- Turns a braided cord through up to 90 degrees in a cord-driven arm. The same wheel serves cords of 1.5 and 1.2 mm.
- Runs on the 4 mm steel shoulder of a screw, with 6 mm between the screw's head and the fixed face below.
- The 1.5 mm cord's centre line must lie 6 mm from the axis, midway along the wheel.
- A fixed guard stands 7.5 mm from the axis. The gap to it must stay under 0.6 mm, or a slack cord slips out.
- Cord pull: up to 106 N. About 50 mm of cord passes per stroke, back and forth.
- Dry room, no lubrication.
- 25 a year.

At 90 degrees of wrap, 106 N in the cord puts 106 × √2 = 150 N on the shoulder. Over 4 × 5.7 mm that is 7 MPa, and a stroke is little more than one turn. A plain acetal bore can run dry on steel at that load and pace, so no ball bearing is needed.

The wheel is turned from bar, with its groove, and reamed 4.1 mm for 0.1 mm of play. At 5.7 mm wide it has 0.3 mm of end play between head and face.

The groove's floor has a radius of 5.25 mm, which puts the thicker cord's centre at 6 mm. It is 3 mm wide with a round bottom, so either cord lies in the middle. The 14 mm rim stands 0.25 mm above the thicker cord and leaves 0.5 mm to the guard.

The part in FreeCAD (millimetres):

```python
"""Idler."""

import FreeCAD as App
import Part
from FreeCAD import Vector

LEAD = 0.3  # lead-in chamfer
IDLER_R, IDLER_D, IDLER_W = 6, 14, 5.7  # cord radius, flange, width
SHOULDER_D = 4
CORD = 1.5

Z = Vector(0, 0, 1)

GROOVE_W = 3  # round-bottomed cord groove of idlers and sheaves
IDLER_ROOT = IDLER_R - CORD / 2


def cord_groove(root):
    r = GROOVE_W / 2
    inner, outer = root + r, root + 5
    top, bottom = Vector(inner, 0, r), Vector(inner, 0, -r)
    groove = Part.Wire([
        Part.Arc(top, Vector(root, 0, 0), bottom).toShape(),
        Part.makeLine(bottom, Vector(outer, 0, -r)),
        Part.makeLine(Vector(outer, 0, -r), Vector(outer, 0, r)),
        Part.makeLine(Vector(outer, 0, r), top),
    ])
    return Part.Face(groove).revolve(Vector(0, 0, 0), Z, 360)


def make_idler():
    bore_r = (SHOULDER_D + 0.1) / 2
    top, bottom = Vector(0, 0, IDLER_W / 2), Vector(0, 0, -IDLER_W / 2)
    idler = Part.makeCylinder(IDLER_D / 2, IDLER_W, bottom)
    idler = idler.cut(cord_groove(IDLER_ROOT))
    idler = idler.cut(Part.makeCylinder(bore_r, IDLER_W, bottom))
    idler = idler.cut(Part.makeCone(bore_r + LEAD, bore_r, LEAD, top, -Z))
    return idler.removeSplitter()


result = make_idler()
Part.show(result)
```
